- Keeps water out round a soft push-button in a pool robot's control panel, down to 3 m.
- Datum: top of the circuit board, on the key's axis; heights upward.
- Panel sleeve: oval bore 19.0 x 17.2 mm, starting at 6.4 mm and narrowing upward by 0.6° a side.
- Soft key: its hollow skirt lines the sleeve, 2.0 mm thick when free; squeeze it to 1.5 mm. Its flange, 1.5 mm thick when free, lies under the sleeve's end and reaches 1.8 mm outside the bore; squeeze it to 1.25 mm.
- The ceiling inside the key slopes, and is 13 mm up at its lowest. The key must still move.
- A switch 5 mm high and the key's 3.5 mm stem stand on the axis.
- The board is screwed on from below and can push upward.
- Make 100,000 a year.

A soft key seals only while something rigid presses it outward, so the ring goes inside the skirt. It is PC, which holds its size under steady load, and it is injection moulded.

The upper part is an oval of 16.0 × 14.2 mm. In the 19.0 × 17.2 mm sleeve that leaves 1.5 mm for the skirt, a squeeze of a quarter. It follows the sleeve's 0.6° taper, so the squeeze is even along 4 mm of the sleeve, and a 1 mm chamfer at the top leads it into the rubber. It ends at 11.4 mm, clear of the key's ceiling.

A flange 1.5 mm thick presses the key's flange against the sleeve's end, a second seal. Its upper face lies at 5.15 mm, which leaves the 1.25 mm asked for. Below it a foot stands on the board, so the board's screws apply the force and the ring needs no fastener. The bore, about 13 × 11 mm, leaves switch and stem free.

CAD program (CadQuery, mm):

```python
"""Key ring. Stands on the panel's board and squeezes the key's wall by a quarter against its sleeve.

Heights count from the pool floor: the board's top, the brief's datum, is at z = 176.6."""

import math
import cadquery as cq

BUTTON_D = 19
SLEEVE_Z = 183
PANEL_BOARD_Z = 175
PCB = 1.6
KEY_SQUEEZE = 0.25
KEY_WALL, KEY_FLANGE, KEY_RING = 1.5, (1.8, 1.5), (1.5, 5)  # the key's wall when squeezed; its flange's width and thickness; the ring's wall and its depth in the sleeve


def tan(degrees):
    return math.tan(math.radians(degrees))


def key_outline(plane, inset=0):
    """A button seen from above: it is round on the sloping panel."""
    return plane.ellipse(BUTTON_D / 2 - inset, BUTTON_D / 2 - 0.9 - inset)


def key_block(z0, z1, inset, draft=0):
    """A solid from the outline at z0 that narrows toward z1 by its draft."""
    base = key_outline(cq.Workplane(cq.Plane((0, 0, z0), (0, 1, 0), (0, 0, 1))), inset)
    if not draft:
        return base.extrude(z1 - z0)
    return key_outline(base.workplane(offset=z1 - z0), inset + abs(z1 - z0) * tan(draft)).loft(ruled=True)


KEY_SEAT = SLEEVE_Z - KEY_FLANGE[1] + KEY_SQUEEZE

(wall, depth), board = KEY_RING, PANEL_BOARD_Z + PCB
ring = (
    key_block(KEY_SEAT, SLEEVE_Z + depth - 1, KEY_WALL, 0.6)
    .union(key_block(KEY_SEAT, KEY_SEAT - wall, -KEY_FLANGE[0]))
    .union(key_block(KEY_SEAT - wall, board, KEY_WALL - 0.3, 1))
    .union(key_block(SLEEVE_Z + depth - 1, SLEEVE_Z + depth, KEY_WALL + 0.06, 25))
    .cut(key_block(board, SLEEVE_Z + depth, KEY_WALL + wall - 0.1, 0.6))
)

result = ring
```
